- One layer of an 80 mm stator stack in an 8-pole, 12-tooth servo motor. It carries the magnets' flux and holds the coils.
- Centre: the shaft axis. The rotor is 68.6 mm in diameter and needs 0.7 mm of running gap all round. Its magnets put roughly 0.8 T into the gap.
- Outside: an aluminium housing with a 118 H7 bore is shrunk on hot. It must still grip at 100 °C and loses 0.00135 mm of interference per kelvin.
- Each tooth takes 54 turns of 0.95 mm wire, laid by a needle 2.1 mm wide that enters from the bore. The slot lining is 0.25 mm thick.
- An end insulator locates by three 2.75 mm pegs, 55.5 mm from the axis, on tooth centrelines at 30°, 150° and 270°.
- 600,000 a year.

With 600,000 a year, a progressive die is the obvious route. The strip is 0.5 mm M400-50A with a bonding varnish, so the stack needs no welds or rivets to short its layers.

The bore is 70 mm. One tooth collects flux from 70π / 12 = 18.3 mm of gap, so a 10 mm tooth runs at about 0.8 × 18.3 / 10 = 1.5 T. When the tooth is at its fullest, half of that flux turns each way into the back iron. With three teeth to a pair of poles, one side's share then rises to 1/√3 as the rotor turns on. The back iron is at least 5.2 mm deep behind the slots, so it peaks at about 0.8 × 18.3 / (√3 × 5.2) = 1.6 T.

The slot mouth is 3.2 mm: it passes the needle with 0.55 mm a side, and the tooth tips still cover most of the bore.

The outside is 118.18 mm. Warming by 80 K takes 0.108 mm of the nominal 0.18 mm interference, and the widest H7 bore another 0.035 mm. That leaves 0.037 mm, so the die must hold the outside to no more than 0.03 mm under size. Three 3 mm holes take the insulator's pegs.

The part in CadQuery (millimetres):

```python
"""Stator sheet."""

import math
import cadquery as cq

SLOTS = 12
SHEET_T = 0.5
STATOR_D, STATOR_BORE = 118, 70
SHRINK_FIT = 0.18  # the housing goes on at 180 C, loses 0.00135 a kelvin and grips to 150 C; at rated load it reaches 100 C
TOOTH_W, TOOTH_TIP, TOOTH_ROOT, SLOT_MOUTH = 10, 36.8, 52, 3.2
PEG_D, PEG_R, PEG_ANGLES = 3, 55.5, (30, 150, 270)


def polar(r, angle):
    return r * math.cos(math.radians(angle)), r * math.sin(math.radians(angle))


def circle_of(r, angles):
    return [polar(r, a) for a in angles]


def turned(point, angle):
    c, s = polar(1, angle)
    return point[0] * c - point[1] * s, point[0] * s + point[1] * c


def slope(angle):
    return math.tan(math.radians(angle))


SLOT_HALF = 180 / SLOTS


def slot_side():
    """Half of the slot that lies about +y: under the tooth's tip, up its flank and along the root to the slot's middle."""
    tip, root, flank = TOOTH_TIP, TOOTH_ROOT, TOOTH_W / 2
    mouth = tip * slope(SLOT_HALF) - SLOT_MOUTH / 2 / math.cos(math.radians(SLOT_HALF))
    return [turned(p, -SLOT_HALF) for p in [(-mouth, tip), (-flank, tip), (-flank, root), (-root * slope(SLOT_HALF), root)]]


def slot_cutter():
    mouth, tip, root, middle = slot_side()
    side = [(SLOT_MOUTH / 2, STATOR_BORE / 2 - 2), mouth, tip, root]
    return (
        cq.Workplane("XY")
        .polyline([*side, middle, *[(-x, y) for x, y in side[::-1]]])
        .close()
        .extrude(SHEET_T)
        # tip, root and middle corners
        .edges("|Z")
        .filter(lambda e: abs(abs(e.Center().x) - SLOT_MOUTH / 2) > 1e-4)
        .fillet(0.4)
        # mouth corners
        .edges("|Z")
        .filter(lambda e: abs(abs(e.Center().x) - SLOT_MOUTH / 2) < 1e-4 and e.Center().y > STATOR_BORE / 2)
        .fillet(0.3)
    )


sheet = (
    cq.Workplane("XY")
    .circle((STATOR_D + SHRINK_FIT) / 2)
    .circle(STATOR_BORE / 2)
    .pushPoints(circle_of(PEG_R, PEG_ANGLES))
    .circle(PEG_D / 2)
    .extrude(SHEET_T)
)

slot = slot_cutter()
for i in range(SLOTS):
    sheet = sheet.cut(slot.rotate((0, 0, 0), (0, 0, 1), SLOT_HALF + i * 360 / SLOTS))

result = sheet
```
